The main roller of a robot vacuum needs soft wipers for hard floors between its three rows of bristles. Its ABS core is 20 mm in diameter and 140 mm long, stepped down to 18 mm over the last 1.6 mm at each end, where caps with 26 mm flanges close it; the bristle rows lie 120° apart and run from the middle to both ends in a V, turning 90° on each half. The floor lies 20 mm from the axis, about 0.4 mm nearer once the tyres give, and the trough's wall 21.7 mm, the roller turns at 1,276 rpm and stalls at 0.25 N m, hair and grit must not lift the wipers' edges, and 200,000 sets are needed a year.

Three separate strips would give hair six loose ends. So the three blades are one piece of TPE, moulded over the core and tied by a ring at each end. The rings are 24 mm across and fill the core's steps, under the caps' flanges.

The blades lie midway between the bristle rows and follow their V, so they meet the floor a little at a time instead of slapping it. They reach 20.4 mm from the axis: 0.4 mm into the floor, or about 0.8 mm once the tyres give, and 1.3 mm clear of the trough.

Each blade tapers from 1.8 mm at its root to 1 mm at its tip, so the bend spreads over its height instead of gathering at the root. It stands on a foot 1 mm high that covers 36° of the core, about 6.3 mm, for the bond. A stall on one blade pulls with 0.25/0.0204 = 12 N.

The part in CadQuery (millimetres):

```python
"""Roller blade. Three V blades, tied by a ring at each end: one piece, moulded over the core."""

import math
import cadquery as cq

SIDES = (1, -1)  # left, right
ROLLER_Z = 20
CORE_D = 20
ROLLER_HALF = 70
TWIST = 90
ROWS = 3
BLADE_R = ROLLER_Z + 0.4
BLADE_RING = (18, 24, 1.6)  # inside, outside, width; under the caps' flanges


def polar(r, bearing):
    return r * math.sin(math.radians(bearing)), -r * math.cos(math.radians(bearing))


def blade_ring(side):
    return (
        cq.Workplane("XY", origin=(0, 0, side * ROLLER_HALF))
        .circle(BLADE_RING[1] / 2)
        .circle(BLADE_RING[0] / 2)
        .extrude(-side * BLADE_RING[2])
    )


def vee(section):
    """The section swept from the middle to both ends, twisting as it goes."""
    return section.twistExtrude(ROLLER_HALF, TWIST).mirror("XY", union=True)


def blade_section():
    """Along +x, on a raised foot, which lies on the core."""
    r = CORE_D / 2
    return (
        cq.Workplane("XY")
        .moveTo(*polar(r, 108))
        .threePointArc(polar(r, 90), polar(r, 72))
        .lineTo(*polar(r + 1, 72))
        .lineTo(r + 1.6, -0.9)
        .lineTo(BLADE_R, -0.5)
        .lineTo(BLADE_R, 0.5)
        .lineTo(r + 1.6, 0.9)
        .lineTo(*polar(r + 1, 108))
        .close()
    )


blade = vee(blade_section())

result = blade_ring(SIDES[0]).union(blade_ring(SIDES[1]))
for k in range(ROWS):
    result = result.union(blade.rotate((0, 0, 0), (0, 0, 1), 360 * (k + 0.5) / ROWS))
```
